Table of a tray-glazing machine that locates everything on it; 60 a year. x from the middle, y from the front edge, mm.

- Frame below, 1068x858: M5, x=0/±236/±472, y=21/839.
- Bearing blocks below: M8, x=-265/9, y=80.5/175.5/680.9/775.9.
- Motor plate below: M5, x=131.5, y=247/287.
- Posts: M6, x=-487/459, y=111/159/601/649.
- Side bar: M6, x=-442, y=70/310/550/790.
- Tray rails: M4, x=-265/9, y=226–626 every 80. Earth: M4, (440,540).
- M5: chain guides x=-297/41, y=215/435/645; fence (212,135), x=168, y=230/520/810; sensor brackets x=-140, y=60/95 and x=-265, y=252/268; pan brackets x=280.5/295.5, y=139/661; console x=217/265/501/549, y=46/100.
- Chain dogs, 25 wide to radius 72 and 11.5 wide from there to radius 83, swing through at x=-319/63 about shafts 33.3 below, y=128/725; rear shaft adjusts 9 back.
- Belt pulley, radius 33: x=115, y=128.
- Cable grommet 40 at (410,122); M12 sensor at (-128,375).
- Egg drips; 500 N leaning on the edge.

Nearly every neighbour screws into this piece, so it has to be thick enough to tap. In 10 mm of 6061-T6 an M8 hole has eight threads, and no screw needs a loose nut below. Aluminium keeps the 1130 x 860 mm plate at about 26 kg; steel would be three times that.

The outline, slots and large holes are laser cut. The screw holes are then drilled and tapped in one jig, which sets the feed, gantry and console to each other. The screws into the frame and the motor plate are countersunk, so that the top wipes clean. Five threads for parts below come out in the open top, M8 at (-265,775.9) and (9,775.9), M5 at (-140,60) and (-140,95), and M4 at (440,540). Their screws end up to 2 mm down and egg would settle there, so these holes are filled flush with food-grade silicone once the screws are tight; the tray rails cover the others. Tightening the chains turns the two M8 bolts and can tear their filling, which is then renewed before the machine is used.

Four slots of 138 x 30 mm let the dogs through. At the underside a dog reaches √(83² - 33²) = 76 mm from its shaft. The front slots begin 80 mm ahead of theirs, and the rear ones end 90 mm behind, which covers the 9 mm of adjustment. The slots' ends are round, but 4 mm in they are already 20 mm wide, enough for the dogs' 11.5 mm tips. A fifth slot, 72 x 30 mm, clears the pulley, whose belt comes within 0.3 mm of the underside.

CAD program (CadQuery, mm):

```python
"""Deck."""

import math
import cadquery as cq

CLEAR = {3: 3.4, 4: 4.5, 5: 5.5, 6: 6.6, 8: 9.0}
SINK = {4: 9.0, 5: 11.2}  # countersinks for ISO 10642
DECK_W = 1130
DECK_T = 10
DECK_D = 860
MID_Y = DECK_D / 2
FRAME_D = 858
TUBE = 40
CORNER_Y = (FRAME_D - TUBE) / 2
DECK_SCREW_X = [236 * k for k in range(-2, 3)]
CABLE_HOLE_AT = (410, 122)
CABLE_HOLE = 40
DECK_EARTH_AT = (440, 540)
LANE_X, CHAIN_GAUGE, RAIL_GAUGE = -128, 382, 274
CHAIN_X = (LANE_X - CHAIN_GAUGE / 2, LANE_X + CHAIN_GAUGE / 2)
RAIL_X = (LANE_X - RAIL_GAUGE / 2, LANE_X + RAIL_GAUGE / 2)
CHAIN_P = 12.7
RUN_LINKS = 47
PILLOW_HOLES = 95
TAKE_UP = 3.5  # the idle blocks' bolts stand this far back in their slots, which leaves 9 to tighten the chains
FRONT_SHAFT_Y = 128
SHAFT_Y = (FRONT_SHAFT_Y, FRONT_SHAFT_Y + RUN_LINKS * CHAIN_P)
FEED_BELT_X = 115
SLOT_W, CHAIN_SLOT_L, CHAIN_SLOT_Y = 30, 138, (SHAFT_Y[0] - 11, SHAFT_Y[1] + 21)  # the dogs swing through them
PULLEY_SLOT_L, PULLEY_SLOT_Y = 72, 106
FEED_CENTRES = 149.15
FEED_SLOPE = 18
FEED_MOTOR_Y = SHAFT_Y[0] + FEED_CENTRES * math.cos(math.radians(FEED_SLOPE))
PULLEY_OUT = 16.5
MOUNT_SCREW = 20
MOUNT_SLACK, MOUNT_TIGHT = 9, 3  # how far the feed motor slides to fit its belt and to tighten it
FEED_MOUNT_X, FEED_MOUNT_Y = FEED_BELT_X + PULLEY_OUT, FEED_MOTOR_Y - (MOUNT_SLACK - MOUNT_TIGHT) / 2
RAIL_Y = 346
RAIL_SCREW_Y = [-120 + 80 * k for k in range(6)]
GUIDE_Y0 = 165
GUIDE_SCREW_IN, GUIDE_SCREW_Y = 22, (50, 270, 480)
SIDE_BAR_X = -442
SIDE_BAR_Y0 = 50
SIDE_BAR_SCREW_Y = (20, 260, 500, 740)
FENCE_X = 188
FENCE_Y0 = 55
FENCE_T = 4
FENCE_SCREW = 24
FENCE_TAB_Y = 80
FENCE_SOLE_SCREW_Y = (175, 465, 755)
SENSOR_HOLE = 12.5
TRAY_SENSOR_AT = (LANE_X, 375)
INDEX_X, INDEX_SCREW_Y = -140, (60, 95)
DATUM_FOOT_Y = 260
DATUM_PAIR = 8
POST_X = (-487, 459)
POST_Y = (135, 625)
POST_HOLES = 48
PAN_AT = (333, 400)
WIPER_X = 288
WIPER_L = 466
EAR_SCREW = 28
EAR_PAIR = 7.5
CONSOLE_X = 383
LEG_Y = 73
LEG_X = (CONSOLE_X - 142, CONSOLE_X + 142)
PAD_HOLES = (48, 54)


def grid(xs, ys):
    return [(x, y) for x in xs for y in ys]


def pair(middle, apart):
    return middle - apart / 2, middle + apart / 2


DECK_SCREWS = grid(DECK_SCREW_X, pair(MID_Y, 2 * CORNER_Y))
FEED_MOUNT_SCREWS = grid([FEED_MOUNT_X], pair(FEED_MOUNT_Y, 2 * MOUNT_SCREW))
PILLOW_BOLTS = [p for y in (SHAFT_Y[0], SHAFT_Y[1] + TAKE_UP) for p in grid(RAIL_X, pair(y, PILLOW_HOLES))]
RAIL_SCREWS = grid(RAIL_X, [RAIL_Y + y for y in RAIL_SCREW_Y])
GUIDE_SCREW_X = (CHAIN_X[0] + GUIDE_SCREW_IN, CHAIN_X[1] - GUIDE_SCREW_IN)
GUIDE_SCREWS = grid(GUIDE_SCREW_X, [GUIDE_Y0 + y for y in GUIDE_SCREW_Y])
SIDE_BAR_SCREWS = [(SIDE_BAR_X, SIDE_BAR_Y0 + y) for y in SIDE_BAR_SCREW_Y]
FENCE_HOLES = [(FENCE_SCREW, FENCE_TAB_Y)] + grid([FENCE_T - FENCE_SCREW], FENCE_SOLE_SCREW_Y)
FENCE_SCREWS = [(FENCE_X + x, FENCE_Y0 + y) for x, y in FENCE_HOLES]
DATUM_SCREWS = grid([RAIL_X[0]], pair(DATUM_FOOT_Y, 2 * DATUM_PAIR))
INDEX_SCREWS = grid([INDEX_X], INDEX_SCREW_Y)
POST_SCREWS = [grid([x], [v for y in POST_Y for v in pair(y, POST_HOLES)]) for x in POST_X]
EAR_SCREWS = grid(pair(WIPER_X, 2 * EAR_PAIR), pair(PAN_AT[1], WIPER_L + 2 * EAR_SCREW))
PAD_SCREWS = [p for x in LEG_X for p in grid(pair(x, PAD_HOLES[0]), pair(LEG_Y, PAD_HOLES[1]))]
DECK_TAPPED = {8: PILLOW_BOLTS, 6: SIDE_BAR_SCREWS + POST_SCREWS[0] + POST_SCREWS[1], 4: RAIL_SCREWS + [DECK_EARTH_AT],
               5: GUIDE_SCREWS + FENCE_SCREWS + INDEX_SCREWS + DATUM_SCREWS + EAR_SCREWS + PAD_SCREWS}


deck = (
    cq.Workplane("XY")
    .center(0, MID_Y)
    .rect(DECK_W, DECK_D)
    .extrude(-DECK_T)
    .edges("|Z")
    .fillet(2)
    .faces(">Z")
    .workplane(origin=(0, 0, 0))
    .pushPoints(grid(CHAIN_X, CHAIN_SLOT_Y))
    .slot2D(CHAIN_SLOT_L, SLOT_W, 90)
    .cutBlind(-DECK_T)
    .pushPoints([(FEED_BELT_X, PULLEY_SLOT_Y)])
    .slot2D(PULLEY_SLOT_L, SLOT_W, 90)
    .cutBlind(-DECK_T)
    .pushPoints([CABLE_HOLE_AT])
    .hole(CABLE_HOLE)
    .pushPoints([TRAY_SENSOR_AT])
    .hole(SENSOR_HOLE)
)
for d, places in DECK_TAPPED.items():  # five open in the bare top and are filled with silicone once their screws are tight
    deck = deck.pushPoints(places).hole(d)
deck = deck.pushPoints(DECK_SCREWS + FEED_MOUNT_SCREWS).cskHole(CLEAR[5], SINK[5], 90)

result = deck
```
